The last gear of a small truck's wheel drive: it takes the torque from a pinion and passes it to the wheel shaft. One per truck, 400 trucks a year.

The pinion has 17 hardened teeth of module 2, 20°, straight, and its axis is 93 mm from the wheel shaft's. Measured along the shaft from the inner ring of the main bearing, the pinion's teeth run from 6.75 to 29.75 mm, and a circlip closes the seat at 28.75 mm. The shaft is 30.04 mm thick up to 20.75 mm and 29.98 mm beyond, with a key 8 mm wide. The gear comes on from the circlip's end.

Peak torque is 300 N m, in both directions, in gear oil. The gear must hold without play on the shaft, and must come off again inside a case that leaves no room to grip its rim. That takes up to 35 kN.

A centre distance of 93 mm at module 2 makes 93 teeth in all, so this gear has 76 and a tip diameter of 156 mm. The peak tooth force is 300 / 0.076 = 3.9 kN. On a face of 22 mm that gives roughly 200 MPa at the tooth root, so I use 16MnCr5, hobbed soft and then case-hardened.

A hub of 46 mm diameter and 6.75 mm length bears on the bearing's inner ring and brings the teeth into line with the pinion. With it the gear is 28.75 mm long and ends at the circlip.

The bore is ground to 30 mm after hardening. It slides over the thinner end of the shaft, finds the key, and is then pressed over the last 20.75 mm with 0.04 mm of interference. The press fit takes out the play and the key backs it up.

Two M10 threads, 35 mm from the axis, take a puller: 17.5 kN each.

CAD program (build123d, mm):

```python
"""Output gear, drawn about the wheel shaft's axis.

The hub meets the main bearing's inner ring at z = 52.25, and the circlip closes the seat at z = 81.
"""

import math
from functools import cache
from build123d import *

SIDES = (1, -1)
SLOW_M = 2
SLOW_TEETH = (17, 76)
BACKLASH = 0.12
MAIN_Z = 34
SLOW_ZS = (59, 81)
PULLER_HOLES = [(0, s * 35) for s in SIDES]
BEARINGS = {6203: (17, 40, 12), 6204: (20, 47, 14), 6305: (25, 62, 17), 30205: (25, 52, 16.25), 30207: (35, 72, 18.25)}  # ISO 15 and ISO 355
KEYWAYS = {12: (4, 1.8), 20: (6, 2.8), 30: (8, 3.3)}  # DIN 6885: width, and depth in the hub


def holes(points, d, plane=Plane.XY, depth=None):
    """Round holes square to a plane: through all, or blind from the plane down, with a flat bottom."""
    with Locations(*[Location(plane) * Pos(*p) for p in points]):
        if depth is None:
            Cylinder(d / 2, 5000, mode=Mode.SUBTRACT)
        else:
            Cylinder(d / 2, depth, align=(Align.CENTER, Align.CENTER, Align.MAX), mode=Mode.SUBTRACT)


def rounded(points, r):
    """A closed outline with round corners; a point's third number is its own radius."""
    with BuildSketch(mode=Mode.PRIVATE) as outline:
        turning = sum(a[0] * b[1] - b[0] * a[1] for a, b in zip(points, points[1:] + points[:1]))
        Polygon(*[p[:2] for p in (points if turning > 0 else points[::-1])], align=None)
        for p in points:
            if radius := p[2] if len(p) > 2 else r:
                fillet(outline.vertices().sort_by_distance((*p[:2], 0))[0], radius)
    return outline.sketch


def turned(profile):
    """Half section, in radius and height, of a piece that is round about z."""
    return Plane.XZ * rounded(profile, 0)


def toothed(module, teeth):
    """Outline of an involute wheel, 20 degrees, with a tooth on +x."""
    pitch, angle = module * teeth / 2, math.radians(20)
    base, tip, root = pitch * math.cos(angle), pitch + module, pitch - 1.25 * module

    def half(r):
        a = math.acos(min(base / r, 1))
        return (math.pi * module / 2 - BACKLASH) / (2 * pitch) + math.tan(angle) - angle - math.tan(a) + a

    def at(r, a):
        return Vector(r * math.cos(a), r * math.sin(a))

    low = max(base, root + 0.25 * module)
    radii = [low + (tip - low) * (k / 4) ** 1.5 for k in range(5)]
    foot, edges = half(low) + 0.16 * module / root, []
    for k in range(teeth):
        a, b = 2 * math.pi * k / teeth, 2 * math.pi * (k + 1) / teeth
        edges += [Edge.make_line(at(root, a - foot), at(low, a - half(low))), Edge.make_spline([at(r, a - half(r)) for r in radii]),
                  Edge.make_three_point_arc(at(tip, a - half(tip)), at(tip, a), at(tip, a + half(tip))),
                  Edge.make_spline([at(r, a + half(r)) for r in radii[::-1]]), Edge.make_line(at(low, a + half(low)), at(root, a + foot)),
                  Edge.make_line(at(root, a + foot), at(root, b - foot))]
    return Face(Wire(edges))


def keyed_bore(d):
    """A bore through all with its keyway on +x."""
    width, depth = KEYWAYS[d]
    Cylinder(d / 2, 500, mode=Mode.SUBTRACT)
    Box(d / 2 + depth, width, 500, align=(Align.MIN, Align.CENTER, Align.CENTER), mode=Mode.SUBTRACT)


def tip_r(module, teeth):
    return module * (teeth + 2) / 2


def gear(module, teeth, profile):
    """The turned body of a gear, and its rim of teeth."""
    tip = tip_r(module, teeth)
    core, (low, high) = tip - 2.6 * module, sorted(z for r, z in profile if r == tip)
    rim = Face(toothed(module, teeth).outer_wire(), [Wire.make_circle(core)])
    with BuildPart(mode=Mode.PRIVATE) as wheel:
        revolve(turned([(core if r == tip else r, z) for r, z in profile]), Axis.Z)
    return wheel.part, Solid.extrude(Pos(0, 0, low) * rim, (0, 0, high - low))


def hubbed(bore, hub_d, hub_z, module, teeth, z0, z1):
    """Half section of a gear blank with a hub under it."""
    tip, r = tip_r(module, teeth), bore / 2
    hub = [(hub_d / 2, hub_z), (hub_d / 2, z0)] if hub_z < z0 else []
    return [(r, hub_z + 0.5), (r + 0.5, hub_z), *hub, (tip, z0), (tip, z1), (r + 0.5, z1), (r, z1 - 0.5)]


OUTPUT_GEAR = hubbed(30, 46, MAIN_Z + BEARINGS[30207][2], SLOW_M, SLOW_TEETH[1], *SLOW_ZS)


@cache
def make_output_gear():
    body, teeth = gear(SLOW_M, SLOW_TEETH[1], OUTPUT_GEAR)
    with BuildPart() as wheel:
        add(body)
        keyed_bore(30)
        holes(PULLER_HOLES, 10)
        add(teeth)
    return wheel.part


result = make_output_gear()
```
